- Needed: 288,000 a year, eight in the arc chute of each breaker pole.
- Task: draw in the arc that burns in front of the chute when the contacts part, cut it into short arcs and cool it.
- The plates are stacked at 1.8 mm. Two insulating cheeks hold them, 0.8 thick, with inner faces 13.2 apart.
- Each cheek has one slot per plate, 4.96 x 0.76, in the middle of its length of 11.5. Behind the cheeks is the case's wall, so nothing may stand out past them.
- The stack is handled as one unit before it is laid into the case, and must not fall apart.
- Arcs of up to 3 kA last some milliseconds. Between them: years of indoor air.

Steel is chosen because it is magnetic: the arc's own field pulls it toward the plate. A V-shaped notch in the front edge, 7 mm wide at its mouth and 6 deep, puts steel on both sides of the arc and draws it inward.

The plate is 0.8 mm thick, so at 1.8 mm pitch there is 1 mm of air between neighbours. It fills the cheeks' length of 11.5 mm and the 13.2 mm between them, for the most metal to cool with.

A tab on either side, 5 mm long, reaches 0.8 mm into its cheek and ends flush with the outside. It is 0.04 mm larger than the slot each way, so the stack holds by its own press fit.

Being flat, with corners of 0.3 to 0.5 mm radius, it drops from a simple blanking die. Tumbling takes off the burr, and zinc plating keeps rust away.

The model, in OpenSCAD:

```openscad
// Splitter plate.

$fn = 96;

EDGE_BREAK = 0.3;
SPLITTER_T = 0.8;
SPLITTER = [11.5, 13.2];
SPLITTER_TAB = 5;
SPLITTER_NOTCH = [6, 7];
LINER_T = 0.8;
CORNER_R = 0.5;

long = SPLITTER[0];
wide = SPLITTER[1];
deep = SPLITTER_NOTCH[0];
mouth = SPLITTER_NOTCH[1];
side = [[-long / 2, -wide / 2], [long / 2, -wide / 2], [long / 2, -mouth / 2]];

// Rounds the outer and inner corners of an outline.
module rounded(r) {
    offset(r = -r) offset(delta = r)
        offset(r = r) offset(delta = -r)
            children();
}

module outline() {
    rounded(CORNER_R)
        polygon(concat(
            side,
            [[long / 2 - deep, 0]],
            [for (i = [2:-1:0]) [side[i][0], -side[i][1]]]
        ));
}

// A tab that reaches through its cheek, LINER_T thick, and is rooted 1 mm inside the plate.
module tab() {
    translate([-SPLITTER_TAB / 2, wide / 2 - 1])
        offset(r = EDGE_BREAK) offset(delta = -EDGE_BREAK)
            square([SPLITTER_TAB, LINER_T + 1]);
}

linear_extrude(height = SPLITTER_T, center = true)
    union() {
        outline();
        tab();
        mirror([0, 1]) tab();
    }
```
